One side member of a small frame carries half of a 1.4 kg camera winch on the bow of a bait boat, in fresh water. Measured from its fore end, outer face and underside, cross members lie beneath it and take upright M4 screws 9 and 165 mm aft, 10 mm inboard; the aft member also has a leg that stands up behind the part, with its face 174 mm aft; two lugs of the winch stand on it, 2 mm up, with 3.5 mm screws from below 60 and 114 mm aft, 6 mm inboard. A flat post, 15 mm wide, stands against its inner side on a crosswise M4 screw 7.5 mm aft and 11 mm up; the yearly need is 150.

The screws come from two directions, upright and crosswise, which calls for two faces at right angles. A 20 x 20 x 2 mm aluminium angle has both as bought. It is sawn to 174 mm, which leaves 9 mm beyond each end screw, and drilled in a jig; no bending or welding is needed.

Strength does not set the size. Half the winch is 7 N, and over 156 mm between the cross members it gives 7 x 156 / 4 / 202 mm³ = 1.4 MPa. The 20 mm legs are there for the 8 mm screw heads and the post, and the 2 mm thickness brings the lugs to their height.

The M4 holes are 4.5 mm, so that the frame can be squared before it is tightened. The lug holes are 3.9 mm for 3.5 mm screws. The rail is tumbled, since hands will hold it.

CAD program (build123d, mm):

```python
"""Starboard rail. Its fore end lies at x = -250 and +x points aft; y = 0 is the outer face, with inboard toward -y, and z = 0 is the underside."""

import math
from build123d import *

SIDES = (-1, 1)  # port, starboard
UP = (Align.CENTER, Align.CENTER, Align.MIN)


def tan(degrees):
    return math.tan(math.radians(degrees))


CLEAR_M4 = 4.5
FRAME_Z, FRAME_X, FRAME_HALF, ANGLE, STRIP_T = 225, (-250, -76), 86, 20, 2
BOLT_X, BOLT_Y = (FRAME_X[0] + 9, FRAME_X[1] - 9), FRAME_HALF - ANGLE / 2
LUG_X, LUG_Y, LUG_HOLE = [sum(FRAME_X) / 2 + s * 27 for s in SIDES], 80, 3.9  # screws from under the rails into the winch housing
STRIP_W, UPRIGHT_Z = 15, (236, 270.5)
UPRIGHT_X = FRAME_X[0] + STRIP_W / 2


def on(point, way=(0, 0, 1), across=None):
    """The place of a piece whose origin lies at point and whose z axis points that way."""
    return Plane(point, x_dir=across, z_dir=way).location


def posts(points, d, z, mode=Mode.ADD):
    """Feature: upright cylinders between two heights."""
    with Locations(*[(x, y, min(z)) for x, y in points]):
        Cylinder(d / 2, abs(z[1] - z[0]), align=UP, mode=mode)


def holes(points, d, z):
    """Feature: upright holes between two heights."""
    posts(points, d, z, Mode.SUBTRACT)


def drilled(point, way, d, depth, tip=False):
    """Feature: a hole from point along way; with tip, it ends in a drill's point."""
    with Locations(on(point, way)):
        Cylinder(d / 2, depth, align=UP, mode=Mode.SUBTRACT)
        if tip:
            with Locations((0, 0, depth)):
                Cone(d / 2, 0, d / 2 / tan(59), align=UP, mode=Mode.SUBTRACT)


def extruded(plane, points, depth, both=False, mode=Mode.ADD):
    """Feature: a polygon on a plane, extruded along the plane's normal."""
    with BuildSketch(plane) as outline:
        Polygon(*points, align=None)
    extrude(outline.sketch, amount=depth, dir=plane.z_dir, both=both, mode=mode)


def angle_section(leg):
    """An equal angle about its heel."""
    return [(0, 0), (leg, 0), (leg, STRIP_T), (STRIP_T, STRIP_T), (STRIP_T, leg), (0, leg)]


side = 1

with BuildPart() as piece:
    extruded(Plane.YZ.offset(FRAME_X[0]), [(-side * y, z) for y, z in angle_section(ANGLE)], FRAME_X[1] - FRAME_X[0])
    holes([(x, side * (BOLT_Y - FRAME_HALF)) for x in BOLT_X], CLEAR_M4, (0, STRIP_T))
    holes([(x, side * (LUG_Y - FRAME_HALF)) for x in LUG_X], LUG_HOLE, (0, STRIP_T))
    drilled((UPRIGHT_X, 0, UPRIGHT_Z[0] - FRAME_Z), (0, -side, 0), CLEAR_M4, STRIP_T)

result = piece.part
```
